- The fixed outer tube of a robot's lift: a piston slides inside it and carries a column with the camera head.
- Datum: the face of its seat in the lift's base, a recess 150.8 across and 3 deep.
- A guide closes its top. The guide's lip rests on the end at 679; its spigot is 142.6 across.
- Three rods inside clamp it between base and guide.
- At 352 a collar, 152 in the bore, steadies it with three M5 set screws.
- The piston travels 500 on plastic shoes, which are shimmed to the bore as it comes. They press on it with up to 1 kN.
- Worst side load: 160 N on the raised head, 1,521 above the datum.
- The upper part stands in rain and sun.
- Make 100 a year.

The tube is both structure and slideway. Since the shoes are shimmed to whatever bore arrives, a drawn tube can be used as it comes, with no boring.

The seat allows 150.8 outside, coating included, and the guide's spigot needs more than 142.6 inside. A tube of 150 × 3 fits both: its 144 bore leaves 0.7 round the spigot.

Bending is small. At the collar, 160 N × 1.169 m = 187 Nm on a section modulus of 49,900 mm³ gives 3.7 MPa. The wall is there for the shoes and set screws, which press on it locally.

Aluminium 6063 weighs 2.5 kg at this length and takes a good anodised layer. That gives the plastic shoes a hard, smooth track; the outside is powder-coated against weather.

Both ends are sawn square at 679, because the rods clamp the tube by them. It has no holes, so nothing leaks or catches a shoe.

The part in CadQuery (millimetres):

```python
"""Mast, drawn at its height in the robot: z = 0 is the ground, and the datum, the face of the seat, lies at z = 198."""

import cadquery as cq

SHEET, PANEL = 2, 3  # covers and brackets; plates that carry boxes
BELLY_Z = 120
TUBE = 30
LOW_Z = BELLY_Z + SHEET + TUBE / 2
FLOOR_Z = LOW_Z + TUBE / 2 + PANEL
MAST_D = 150
MAST_WALL = 3
MAST_TOP = 877
FOOT_H, BASE_T, MAST_SEAT = 26, 20, 3
BASE_Z = FLOOR_Z + FOOT_H
LIFT_Z = BASE_Z + BASE_T - MAST_SEAT

mast = (
    cq.Workplane("XY")
    .workplane(offset=LIFT_Z)
    .circle(MAST_D / 2)
    .circle(MAST_D / 2 - MAST_WALL)
    .extrude(MAST_TOP - LIFT_Z)
)

result = mast
```
